- Footrest of a manned multirotor, and the only tie between its two landing skids.
- The skids are parallel 6061 tubes, 22 in diameter, with their axes 720 apart and 11 above the floor.
- The bar lies level between them and mustn't reach below their undersides.
- In flight a rider of 70 kg may stand on it with both feet together: 700 N anywhere along it.
- Its ends are closed by the skids, so air must get out during joining.
- Used in a dry hall, under shoes.
- Ten a year.

The skids leave 698 clear. With both ends welded, 700 N is worst a third of the way along: 700 x 0.698 x 4/27 = 72 N m at the nearer weld, where 6061 yields at about 110 MPa.

A round of 22 on the skids' own axis ends level with their undersides, so the outside is settled and only the wall is left. With 2 mm the stress is 125 MPa, which is too much. With 4 mm the section modulus is 874 mm³ and the stress 83 MPa.

The bar is sawn from tube, and each end is coped to a 22 round so that it wraps the skid and the bead runs all the way round. The ears stop 5 short of the skid's axis. A 4 mm vent is drilled in one side at mid-span. At that height vertical bending causes no stress, so the hole costs no strength.

The model, in build123d:

```python
"""Foot bar. It lies along y; z = 0 is its axis and the skids', 11 above the floor."""

from typing import NamedTuple
from build123d import *

WALL = 2  # of the frame's tubes
RAIL_Y = 360
VENT_D = 4  # lets the air out of a closed tube while it is welded
TUBE_D = 22
COPE_EAR = 5  # a coped end stops this far short of the other tube's axis
THICK_WALL = 4  # of struts, foot bar and stays: their welds bear a 2 g landing, a standing rider and 250 N on a grip
X = Vector(1, 0, 0)
Y = Vector(0, 1, 0)


class Bore(NamedTuple):
    """A drilled hole: where it enters, which way it runs, its diameter and its depth."""

    at: Vector
    along: Vector
    d: float
    depth: float = WALL + 0.5


FOOT_BAR_BORES = [Bore(X * TUBE_D / 2, -X, VENT_D, THICK_WALL + 1)]


def tube_section(plane, d, bore):
    with BuildSketch(plane) as section:
        Circle(d / 2)
        Circle(bore / 2, mode=Mode.SUBTRACT)
    return section.sketch


def drill(bores):
    """Drills the piece that is being built."""
    for d, depth in sorted({(b.d, b.depth) for b in bores}):
        with Locations(*[Plane(b.at, z_dir=-b.along) for b in bores if (b.d, b.depth) == (d, depth)]):
            Hole(d / 2, depth)


with BuildPart() as bar:
    extrude(tube_section(Plane.XZ, TUBE_D, TUBE_D - 2 * THICK_WALL), RAIL_Y - COPE_EAR, both=True)
    with Locations(Y * RAIL_Y, Y * -RAIL_Y):
        Cylinder(TUBE_D / 2, 2 * TUBE_D, rotation=(0, 90, 0), mode=Mode.SUBTRACT)
    drill(FOOT_BAR_BORES)

result = bar.part
```
